Two blades on a small helicopter's tail rotor balance the torque of the main rotor. They are often broken, so they must be cheap to replace.

Datum: tail rotor axis.

- Holder: a slot 4 mm wide, from 26 to 38 mm out, in a body 14 mm across. A 3 mm bolt crosses it at 33 mm.
- Speed: 8,100 rpm.
- Thrust: 9 N from the pair in steady flight, either face leading by changing pitch.
- Pull at the bolt: 470 N.
- Pitching moment should be small, to spare the servo.
- The main rotor's tips pass 143 mm ahead of the axis and 178 mm above it.
- Outdoors, with grass and oily exhaust.
- 2,000 a year, plus spares.

Thrust is needed both ways, so the section is symmetric: 28 mm chord, 3 mm thick. One injection mould, parted near the chord plane, serves both blades. Glass-filled nylon is cheap to mould in this quantity and strong enough at the root.

The tip stands 120 mm from the axis, clear of the main rotor. At 90 mm the blade moves at 76 m/s, and 4.5 N from about 2,060 mm² asks a lift coefficient near 0.6, which leaves some reserve.

The bolt lies 8 mm behind the nose, close to the quarter chord, so the air turns the blade little: 4.5 N at 1 mm is 0.0045 N m. The spin turns it far more, toward flat pitch. With about 4.5e-7 kg m² round the pitch axis, at 848 rad/s and the full 30 degrees of pitch, that is 4.5e-7 x 848² x sin 30° x cos 30° = 0.14 N m a blade. The linkage turns the blades 1.3 degrees for each degree of the servo, so the pair loads the servo with 2 x 0.14 x 1.3 = 0.36 N m. The servo is rated at 0.8 N m and holds it, but that is not small, so the blade as drawn misses this need. Each holder must carry two weights level with the bolt, one off each face of the blade: 1.6 g each, centred 12 mm from the pitch axis. Their 2 x 0.0016 x 0.012² = 4.6e-7 kg m² turns the blade the other way and cancels its own. They add 2 x 0.0016 x 0.033 x 848² = 76 N to the pull on the holder, but none to the blade's.

The root is 4 mm thick, to fill the slot, and 13 mm wide round a 3.1 mm hole. Beside the hole, 470 N over 9.9 x 4 mm is 12 MPa. The wide blade begins 41 mm out, 3 mm beyond the holder.

The model, in build123d:

```python
"""Tail blade. Drawn about its bolt, x outward, the nose toward -y."""

import math
from build123d import *

TAIL_BOLT_R = 33
TAIL_R = 120
TAIL_CHORD = 28


def polar(r, degrees):
    return r * math.cos(math.radians(degrees)), r * math.sin(math.radians(degrees))


def outline(points, radius=0.0):
    """A closed outline with its corners rounded."""
    turn = sum(a[0] * b[1] - b[0] * a[1] for a, b in zip(points, points[1:] + points[:1]))
    with BuildSketch(mode=Mode.PRIVATE) as sketch:
        Polygon(*(points if turn > 0 else points[::-1]), align=None)
        if radius:
            fillet(sketch.vertices(), radius)
    return sketch.sketch


def lever(*eyes):
    """The outline of an arm round its eyes, each (x, y, radius), from the first to each of the others."""
    (x0, y0, r0), *ends = eyes
    with BuildSketch(mode=Mode.PRIVATE) as sketch:
        for x, y, r in eyes:
            with Locations((x, y)):
                Circle(r)
        for x, y, r in ends:
            heading, spread = math.degrees(math.atan2(y - y0, x - x0)), math.degrees(math.acos((r0 - r) / math.hypot(x - x0, y - y0)))
            (ax, ay), (bx, by) = polar(1, heading - spread), polar(1, heading + spread)
            Polygon((x0 + r0 * ax, y0 + r0 * ay), (x + r * ax, y + r * ay), (x + r * bx, y + r * by), (x0 + r0 * bx, y0 + r0 * by), align=None)
    return sketch.sketch


def aerofoil_half(s, chord, thick, tail):
    """Half the thickness of a symmetric NACA section at s behind its nose."""
    c = min(max(s / chord, 0), 1)
    return 5 * (thick - 0.3 * tail) * (0.2969 * math.sqrt(c) - 0.126 * c - 0.3516 * c ** 2 + 0.2843 * c ** 3 - 0.1036 * c ** 4) + c * tail / 2


def aerofoil(chord, thick, nose, tail=0.8):
    """The section, its nose at x = -nose."""
    stations = [chord * (k / 12) ** 2 for k in range(13)]
    upper, lower = ([Vector(s - nose, side * aerofoil_half(s, chord, thick, tail)) for s in stations] for side in (1, -1))
    return Face(Wire([Edge.make_spline(upper[::-1] + lower[1:], parameters=list(range(25))), Edge.make_line(lower[-1], upper[-1])]))


TAIL_ROOT_T = 4

tip, nose = TAIL_R - TAIL_BOLT_R, 8
with BuildPart() as blade:
    extrude(Plane.YZ * aerofoil(TAIL_CHORD, 3, nose), tip)
    extrude(outline([(8, -nose - 1), (tip - 4, -nose - 1), (tip, -3), (tip, TAIL_CHORD - nose + 1), (28, TAIL_CHORD - nose + 1), (8, 5)]), 3, both=True, mode=Mode.INTERSECT)
    extrude(lever((0, 0, 6.5), (12, 0, 5)), TAIL_ROOT_T / 2, both=True)
    Cylinder(3.1 / 2, TAIL_ROOT_T, mode=Mode.SUBTRACT)

result = blade.part
```
